Between a robot's roof and its turning camera head goes a short hollow post; 200 a year, outdoors.

From the pan axis: the foot plate below and the base plate above are 79 apart. Each is held by four M5 screws on a 90 mm square, and each has two 4 mm dowels at ±48 across, which keep the head's zero direction when it is taken off. The dowels are to be pressed into your part, 7 deep.

Four M8 screw heads, 13 wide, stand on the foot plate at ±50 across and ±66 fore and aft, and must stay within reach of a key from above. A slip ring with a 44 mm flange hangs inside, and its leads come up from below.

The head turns with up to 12 N m. Someone leaning on it gives 200 N at 222 above the foot plate.

Strength hardly matters here. Leaning gives 200 × 0.222 = 44 N m, under 1 MPa in a 112 mm square tube with 4 mm walls. What counts is metal for screws and dowels at both ends, in line with each other.

An extrusion gives that for the price of one die: 6063 with four 16 mm screw bosses at the corners and two 14 mm dowel bosses at the sides, all running the full length. A milled block would turn most of its metal into chips.

The 112 mm width keeps the walls outside the bosses and leaves 3.5 to the M8 heads. The middle stays free for slip ring and leads.

Each length is sawn, then both ends are faced to 79, tapped M5 13 deep and reamed for the dowels. At 96 apart, the dowels take 12 / 0.096 = 125 N each from the pan drive. Powder coat finishes the outside.

The model, in CadQuery:

```python
"""Pedestal. x and y start at the pan axis, z at the ground: the top of the foot plate lies at z = 418."""

import math

import cadquery as cq

PITCH = {2: 0.4, 3: 0.5, 4: 0.7, 5: 0.8, 6: 1, 8: 1.25, 12: 1.75, 16: 1, 22: 1.5}
SIDES = (-1, 1)  # left and right, seen from the front
DOWEL, DOWEL_SEAT = 4, 7  # ISO 2338, in reamed holes
DECK_Z = 410
FOOT_T = 8
PEDESTAL, PEDESTAL_R, PEDESTAL_WALL, PEDESTAL_TOP, PAN_BASE_T, PEDESTAL_PORTS = 112, 10, 4, 507, 10, 90
PEDESTAL_DOWEL_X = 48
PORT_BOSS_R, DOWEL_BOSS_R = 8, 7

PEDESTAL_ZS = DECK_Z + FOOT_T, PEDESTAL_TOP - PAN_BASE_T
PEDESTAL_TAPS = [(i * PEDESTAL_PORTS / 2, j * PEDESTAL_PORTS / 2) for j in SIDES for i in SIDES]
PEDESTAL_DOWELS = [(s * PEDESTAL_DOWEL_X, 0) for s in SIDES]


def holes(body, places, d, depth):
    """Blind holes from both ends of the pedestal."""
    for z, way in zip(PEDESTAL_ZS, (1, -1)):
        body = body.cut(
            cq.Workplane("XY", origin=(0, 0, z)).pushPoints(places).circle(d / 2).extrude(way * depth)
        )
    return body


def tapped(body, places, d, depth):
    """A blind thread, with its core hole three pitches deeper."""
    body = holes(body, places, d, depth)
    return holes(body, places, d - PITCH[d], depth + 3 * PITCH[d])


def reamed(body, places, depth=DOWEL_SEAT):
    """A blind hole for a dowel."""
    body = holes(body, places, DOWEL, depth)
    return holes(body, places, DOWEL - 0.2, depth + 1)


def pedestal_room():
    """The room inside the tube, with a boss for a screw at each port and for a dowel at each side."""
    w = PEDESTAL / 2 - PEDESTAL_WALL
    port = PEDESTAL_PORTS / 2
    a = port - math.sqrt(PORT_BOSS_R**2 - (w - port) ** 2)  # where a port's boss meets the wall
    m = port - PORT_BOSS_R / math.sqrt(2)
    b = math.sqrt(DOWEL_BOSS_R**2 - (w - PEDESTAL_DOWEL_X) ** 2)  # where a dowel's boss meets the wall
    n = PEDESTAL_DOWEL_X - DOWEL_BOSS_R
    return (
        cq.Workplane("XY", origin=(0, 0, PEDESTAL_ZS[0]))
        .moveTo(w, -a)
        .lineTo(w, -b)
        .threePointArc((n, 0), (w, b))
        .lineTo(w, a)
        .threePointArc((m, m), (a, w))
        .lineTo(-a, w)
        .threePointArc((-m, m), (-w, a))
        .lineTo(-w, b)
        .threePointArc((-n, 0), (-w, -b))
        .lineTo(-w, -a)
        .threePointArc((-m, -m), (-a, -w))
        .lineTo(a, -w)
        .threePointArc((m, -m), (w, -a))
        .close()
        .extrude(PEDESTAL_ZS[1] - PEDESTAL_ZS[0])
        .edges("|Z")
        .fillet(1)
    )


pedestal = (
    cq.Workplane("XY", origin=(0, 0, PEDESTAL_ZS[0]))
    .rect(PEDESTAL, PEDESTAL)
    .extrude(PEDESTAL_ZS[1] - PEDESTAL_ZS[0])
    .edges("|Z")
    .fillet(PEDESTAL_R)
    .cut(pedestal_room())
)
pedestal = tapped(pedestal, PEDESTAL_TAPS, 5, 13)
pedestal = reamed(pedestal, PEDESTAL_DOWELS)

result = pedestal
```
